One emergency stop button of a pallet stacker sits beside the mast, where a person next to the truck can hit it. Design its housing.

The housing stands on a vertical steel plate 82 mm wide, whose face is 306 mm from the truck's middle. The plate runs from 670 to 882 mm above the floor, and screw heads take up the part above 859. Behind the button it has a window 52 mm wide, from 752 to 832 mm above the floor. Through this the button's ring nut is tightened before the plate is screwed to the mast, and it gives the cable's bend 4 mm more room. The button's centre is at 812 mm, on the plate's middle line.

The button needs a 22.3 mm hole in sheet of up to 4 mm. It reaches 42 mm behind the face, its cable needs 20 mm more to turn, and its head stands 46 mm proud. Nothing may pass 425 mm from the truck's middle. The cable, 6 mm thick, leaves downward through a grommet that takes a 12 mm hole.

A blow on the button can reach 400 N. Indoor use, 150 a year.

Depth is settled from both ends. Behind the face I need 42 + 20 = 62 mm, and in front the head must stay inside 425 mm. A box 64 mm deep puts the face at 370 mm and the button's head at 416 mm.

It is 2 mm DC01, laser-cut and folded on four sides into a tray, then welded at the corners and onto the plate by its open rim. The folded walls stand 38 mm from the button's axis at the sides, so a blow goes almost straight into them and the face hardly bends.

At 76 mm wide it leaves 3 mm of plate on each side for the weld. The button sits near the top, 27 mm below the upper edge. The 99 mm below it gives the cable room to turn down to the grommet hole in the bottom wall, where no dust falls in.

CAD program (FreeCAD, mm):

```python
"""Stop box. Lies on its face, with the button's hole at the origin."""

import math
import FreeCAD as App
import Part
from FreeCAD import Vector

FRONT = Vector(0, -1, 0)
UP = Vector(0, 0, 1)
BUTTON_HOLE = 22.3
MAST_HALF = 302
SIDE_BOX_Y, SIDE_BOX_Z, SIDE_BOX_X, SIDE_STOP_Z = (700, 776), (713, 839), 370, 812
SIDE_PLATE_T = 4
BOX_T = 2


def outline(*corners):
    """A face within a closed outline."""
    return Part.Face(Part.makePolygon([*corners, corners[0]]))


def flange(start, end, thickness, radius, *corners):
    """Folds a flange up through 90 degrees from an edge of the sheet on XY, which lies left of that edge.
    Corners: (along the edge, height over the sheet's underside), from the bend's end round to its start."""
    edge = end - start
    along = Vector(edge).normalize()
    out, rise = along.cross(UP), radius + thickness
    centre = start + UP * rise
    middle = (out - UP) * math.sqrt(0.5)
    bend = Part.Face(Part.Wire([
        Part.Arc(start, centre + middle * rise, centre + out * rise).toShape(),
        Part.makeLine(centre + out * rise, centre + out * radius),
        Part.Arc(centre + out * radius, centre + middle * radius, centre - UP * radius).toShape(),
        Part.makeLine(centre - UP * radius, start),
    ])).extrude(edge)
    leg = outline(*[
        start + out * radius + along * x + UP * z
        for x, z in [(0, rise), (edge.Length, rise), *corners]
    ]).extrude(out * thickness)
    return [bend, leg]


rise, depth = 2 * BOX_T, SIDE_BOX_X - MAST_HALF - SIDE_PLATE_T
half, low, top = (SIDE_BOX_Y[1] - SIDE_BOX_Y[0]) / 2 - rise, SIDE_BOX_Z[0] - SIDE_STOP_Z + rise, SIDE_BOX_Z[1] - SIDE_STOP_Z - rise
corners = [Vector(-half, low, 0), Vector(half, low, 0), Vector(half, top, 0), Vector(-half, top, 0)]

sheet = outline(*corners).extrude(UP * BOX_T)
flanges = []
for start, end in zip(corners, corners[1:] + corners[:1]):
    length = start.distanceToPoint(end)
    flanges += flange(start, end, BOX_T, BOX_T, (length + 1.8, rise + 2), (length + 1.8, depth), (-1.8, depth), (-1.8, rise + 2))
box = sheet.multiFuse(flanges).removeSplitter()
box = box.cut(Part.makeCylinder(BUTTON_HOLE / 2, BOX_T, Vector(0, 0, 0), UP))
box = box.cut(Part.makeCylinder(12 / 2, rise, Vector(0, low, depth / 2), FRONT))

result = box
Part.show(result)
```
